This silver shell is the inner half of a toy robot's left thigh; it closes against an outer half at the leg's seam and swings with a lever 5.7 degrees each way, once a second. From the hip pin's centre and the seam: the pin is 3 mm thick, and the gearbox boss that carries it ends 12.7 mm inward; the lever is 3 mm thick on the seam, 14 wide at the pin and 11 at 62 mm below, with a 2.7 mm hole 31 mm below; a link of the same thickness, 5 wide, hangs on a second fixed pin 13 mm behind. The outer half has 2.7 mm sockets 31 mm below the pin, and 20 mm below and 8.4 in front; the shin's rib bears on the shell's side from 46 to 60 mm below. The crotch leaves 12.9 mm beside the hip. The floor pushes sideways with 1.9 N, 155 mm below. Indoor use, 100,000 a year.

The lever carries the leg's bending across the knee, and the shell must follow it without rubbing. But the lever is only 3 mm thick on the pin, so the shell also keeps the leg upright sideways, against 1.9 × 155 = 295 N mm at the hip. I mould it in ABS with a 1.5 mm wall and spray it silver.

A boss round the hip pin, with a bore that narrows from 3.3 mm to 3.1 at the gearbox, ends 12.5 mm from the seam. It leaves 0.2 mm to the gearbox. The boss is 10.9 mm long. Even without the outer half's help, the sideways push would load the last 2 mm at each end with 295 / 8.9 = 33 N, or 33 / (3 × 2) = 5.5 MPa, which ABS bears. The rear pin stands still while the thigh swings, and so moves 13 × sin 5.7° = 1.3 mm up and down in it. Its slot is 6.2 mm high and 3.7 wide.

Two pegs of 2.6 mm locate the halves for cementing, which leaves no screw heads in the silver. One passes through the lever's hole and ties the shell to it. The other passes in front of the lever. Inside, posts stop 1.6 mm from the seam, clear of the lever, and a small rib guides the link. The shell runs down 60 mm, so the shin's rib can steady its side. The four grooves outside are 0.5 mm deep and leave 1 mm of wall.

The model, in build123d:

```python
"""Left inner thigh. x runs outward from the leg's seam, y rearward and z up; the hip pin's centre is at y = -6, z = 155.
LEG_X, SADDLE_X and HIP_BOSS_X count from the robot's middle."""

import math
from functools import cache
from build123d import *

INNER, OUTER = -1, 1  # the halves of a left limb, along x
WALL = 1.5
RIB = 1
DRAFT = 1.5
RIB_DRAFT = 0.5
SHUT_OFF = 3.5  # the lean of a notch's edge, where the steel of cavity and core meets
PLAY = 0.2  # between mouldings
LEG_X = 26.5
HIP = (-6, 155)
LINK_Y = HIP[0] + 13  # the parallel link stands behind the leg lever
PILOT = 2.1
BOSS_D = 5.2
PEG_D, PEG_HOLE = 2.6, 2.7  # the pegs locate the halves that are cemented
PIN_D = 3
PIN_BORE = 3.1
SADDLE_X = 36
THIGH = {OUTER: [(162, -12.5, 12.5, 6.5, 3, 5), (152, -17.6, 15, 8.8, 3, 6), (141, -20.2, 16.8, 14, 5, 7.5), (129, -19.6, 16.5, 16, 6, 8),
                 (119, -18, 15, 15.2, 5.5, 8), (107, -15.6, 13.1, 13, 4.5, 7), (95, -13.5, 12, 11, 4, 6)],
         INNER: [(162, -12.5, 12.5, 11.3, 3, 5), (152, -17.6, 15, 12.1, 3, 5), (141, -20.2, 16.8, 12.4, 3, 5), (129, -19.6, 16.5, 12.6, 3, 5),
                 (119, -18, 15, 13.4, 3.5, 6), (107, -15.6, 13.1, 12.9, 4.5, 7), (95, -13.5, 12, 11, 4, 6)]}
THIGH_GROOVES, GROOVE_W, GROOVE_DEEP = (142, 134.6, 127.6, 120.7), 0.7, 0.5
THIGH_PEGS = [(HIP[0], 124), (-14.4, 135)]
LEVER_T = 3
LEVER_HEAD = 14
LINK_W = 5
LEVER_KNEE = 11
LEVER_SIDE = LEVER_T / 2 + 0.1
HIP_BOSS_D, HIP_BOSS_X = 6.4, 13.8  # the thickness of the hip boss, and where the gearbox's boss ends


def spot(axis, u, v, d):
    """The point at d along an axis; u and v are the other two coordinates, in the order x, y, z."""
    return Vector({"x": (d, u, v), "y": (u, d, v), "z": (u, v, d)}[axis])


def rim(outline, axis, d, inset):
    """A closed outline of corners (u, v) or (u, v, radius), drawn in by inset."""
    points = [Vector(*p[:2]) for p in outline]
    hand = math.copysign(1, sum(a.cross(b).Z for a, b in zip(points, points[1:] + points[:1])))
    corners = []
    for k, p in enumerate(points):
        a, b = (p - points[k - 1]).normalized(), (points[(k + 1) % len(points)] - p).normalized()
        turn = math.atan2(a.cross(b).Z, a.dot(b))
        inward = Vector(-a.Y - b.Y, a.X + b.X).normalized() * hand
        p, bulge = p + inward * inset / math.cos(turn / 2), math.copysign(1, turn * hand)
        r = max(outline[k][2] - bulge * inset, 0.2) if len(outline[k]) > 2 else 0
        run = r * abs(math.tan(turn / 2))
        arc = (p - a * run, p + inward * bulge * r * (1 / math.cos(turn / 2) - 1), p + b * run)
        corners.append([spot(axis, q.X, q.Y, d) for q in (arc if r else [p])])
    edges = []
    for here, there in zip(corners, corners[1:] + corners[:1]):
        edges += [Edge.make_three_point_arc(*here)] if len(here) > 1 else []
        edges.append(Edge.make_line(here[-1], there[0]))
    return edges


def prism(outline, axis, d0, d1, inset=0, draft=DRAFT):
    """The outline at d0, drawn out to d1 and narrowing on the way."""
    low, high = rim(outline, axis, d0, inset), rim(outline, axis, d1, inset + abs(d1 - d0) * math.tan(math.radians(draft)))
    sides = [Face(Wire.make_polygon([a @ 0, a @ 1, b @ 1, b @ 0]))
             if a.geom_type == GeomType.LINE else Shell.make_loft([Wire(a), Wire(b)], True).face() for a, b in zip(low, high)]
    return Solid(Shell([Face(Wire(low)), *sides, Face(Wire(high))])).fix()


def post(axis, at, d0, d1, diameter, draft=RIB_DRAFT):
    """A round post or core pin of that diameter at d0, narrowing toward d1."""
    base = Plane(spot(axis, *at, d0), x_dir=spot(axis, 0.8, 0.6, 0), z_dir=spot(axis, 0, 0, d1 - d0))
    tip = diameter / 2 - abs(d1 - d0) * math.tan(math.radians(draft))
    return Solid.make_cone(diameter / 2, tip, abs(d1 - d0), base) if draft else Solid.make_cylinder(tip, abs(d1 - d0), base)


def turned(profile, axis, at=(0, 0), wall=0):
    """A body of revolution from corners (radius, place along the axis) or (radius, place, corner radius), less wall all over."""
    section = Face(Wire(rim([(p[0] or -wall, *p[1:]) for p in profile], "y", 0, wall)))
    return Plane(spot(axis, *at, 0), x_dir=spot(axis, 0.8, 0.6, 0), z_dir=spot(axis, 0, 0, 1)).location * Solid.revolve(section, 360, Axis.Z)


def rect(u0, u1, v0, v1, *r):
    return [(u0, v0, *r), (u1, v0, *r), (u1, v1, *r), (u0, v1, *r)]


def fused(solids, cuts=()):
    whole = solids[0].fuse(*solids[1:]) if len(solids) > 1 else solids[0]
    return whole.cut(*cuts) if cuts else whole


def limb(rows, side, wall=0, round_=0.6, past=5):
    """One half of a smooth limb along z, parted at x = 0, through rows (z, front, back, width, corner along x, corner along y) from the top down.
    round_ runs from 0, a flat chamfer, to 1, a full corner."""
    lean, wires = math.tan(math.radians(DRAFT)), []
    for k, (z, front, back, width, cx, cy) in enumerate(rows):
        a, b = rows[max(k - 1, 0)], rows[min(k + 1, len(rows) - 1)]
        front, back, width = (v + way * wall * math.hypot(1, (a[i] - b[i]) / (a[0] - b[0])) for i, v, way in ((1, front, 1), (2, back, -1), (3, width, -1)))
        cx, cy, end = cx - wall / 2, cy - wall / 2, (k == len(rows) - 1) - (k == 0)
        at = lambda x, y: Vector(side * x, y, z + end * (wall + x * lean))
        floor, crown = -past - wall, (front + back) / 2
        line = [(floor, front + floor * lean), (width - cx, front + (width - cx) * lean), (width - 0.4, front + cy),
                (width - 0.4, back - cy), (width - cx, back - (width - cx) * lean), (floor, back - floor * lean)]
        corner = lambda p, q, y: ((p[0] + q[0]) / 2 * (1 - round_) + (width - 0.6) * round_, (p[1] + q[1]) / 2 * (1 - round_) + y * round_)
        spans = [line[:2], [line[1], corner(*line[1:3], front + width * lean), line[2]], [line[2], (width + 0.4, crown), line[3]],
                 [line[3], corner(*line[3:5], back - width * lean), line[4]], line[4:], [line[5], line[0]]]
        wires.append(Wire([Edge.make_bezier(*(at(*p) for p in span)) for span in spans]))
    return Solid.make_loft(wires)


def beyond(axis, side, level=0):
    """All that lies on the other side of a flat parting."""
    return prism(rect(-400, 400, -400, 400), axis, level, level - side * 60, draft=0)


def hollow(room, far, features=()):
    """What the core takes out of a half: its room and all beyond its parting, less its bosses and ribs."""
    return fused([room, far], features)


def bosses(axis, places, tip, root, pilot=PILOT):
    """Screw bosses as tubes: left standing in a shell's room, they are cored right down to its wall."""
    return [post(axis, at, tip, root, BOSS_D, -RIB_DRAFT).cut(*pilots(axis, [at], tip, root + math.copysign(1, root - tip), pilot)) for at in places]


def pilots(axis, places, tip, floor, diameter=PILOT):
    """Cored holes with a lead-in."""
    way, narrow = math.copysign(1, floor - tip), diameter / 2 - abs(floor - tip) * math.tan(math.radians(0.5))
    return [turned([(0, tip - way * 0.2), (diameter / 2 + 0.5, tip - way * 0.2), (diameter / 2, tip + way * 0.3), (narrow, floor), (0, floor)], axis, at)
            for at in places]


def rib(axis, u0, u1, v0, v1, tip, root):
    """A rib of that size at its tip, growing toward its root."""
    return prism(rect(*sorted((u0, u1)), *sorted((v0, v1))), axis, tip, root, draft=-RIB_DRAFT)


@cache
def thigh_body(side, wall):
    return limb(THIGH[side], side, wall, 0.4)


def thigh_thrust(side):
    """Where the hip boss ends: the inner half's just short of the gearbox, the outer half's just short of the torso's support for the pin's outer end"""
    return (SADDLE_X if side == OUTER else HIP_BOSS_X) - LEG_X - side * PLAY


def thigh_openings(side):
    """Notches for lever and link, a bore for the front hip pin and a slot for the rear one"""
    swing = PIN_D / 2 + 1.6
    return [prism(rect(HIP[0] - 12, HIP[0] + LEVER_HEAD / 2 + 0.3, HIP[1] + 1, HIP[1] + 10), "x", -side, side * LEVER_SIDE),
            prism(rect(HIP[0] - LEVER_KNEE / 2 - 0.5, LINK_Y + LINK_W / 2 + 0.5, 92, 99), "x", -side, side * (LEVER_SIDE + 0.3)),
            *pilots("x", [HIP], side * LEVER_SIDE, thigh_thrust(side) + side * 0.1, PIN_BORE + 0.2),
            prism(rect(LINK_Y - 1.85, LINK_Y + 1.85, HIP[1] - swing, HIP[1] + swing, 1.7), "x", thigh_thrust(side), side * 4, draft=-SHUT_OFF)]


@cache
def thigh_shell(side):
    tip = side * LEVER_SIDE
    with BuildPart() as shell:
        add(thigh_body(side, 0))
        lines = [prism(rect(-30, 30, v - GROOVE_W / 2, v + GROOVE_W / 2), "x", -side, side * 18, draft=-RIB_DRAFT) for v in THIGH_GROOVES]
        lines += [prism(rect(u - GROOVE_W / 2, u + GROOVE_W / 2, 112, 148), "x", 5, 18, draft=-RIB_DRAFT) for u in (-13.5, 10)] * (side == OUTER)
        add(fused(lines, [thigh_body(side, GROOVE_DEEP)]), mode=Mode.SUBTRACT)
        add(post("x", HIP, thigh_thrust(side), thigh_thrust(side) - side * 3, HIP_BOSS_D - 0.6, -DRAFT))
        # Inside: the hip boss, pegs or their sockets, and a guide for the link
        inside = [post("x", HIP, tip, side * 16, HIP_BOSS_D, -RIB_DRAFT), rib("x", LINK_Y - 2, LINK_Y + 2, 140, 140 + RIB, tip + side * 0.1, side * 17)]
        inside += bosses("x", THIGH_PEGS, tip, 17, PEG_HOLE) if side == OUTER else [post("x", at, tip, -17, 3.4, -RIB_DRAFT) for at in THIGH_PEGS]
        room = thigh_body(side, WALL)
        add(hollow(room.fillet(WALL / 2, room.edges()), beyond("x", side), inside), mode=Mode.SUBTRACT)
        add(thigh_openings(side), mode=Mode.SUBTRACT)
        if side == INNER:
            add([peg(at, tip, 4.6) for at in THIGH_PEGS])
    return shell.part


def peg(at, root, tip):
    way = math.copysign(1, tip - root)
    return turned([(0, root - way * 0.5), (PEG_D / 2, root - way * 0.5), (PEG_D / 2 - 0.02, tip - way * 0.4), (PEG_D / 2 - 0.4, tip), (0, tip)], "x", at)


result = thigh_shell(INNER)
```
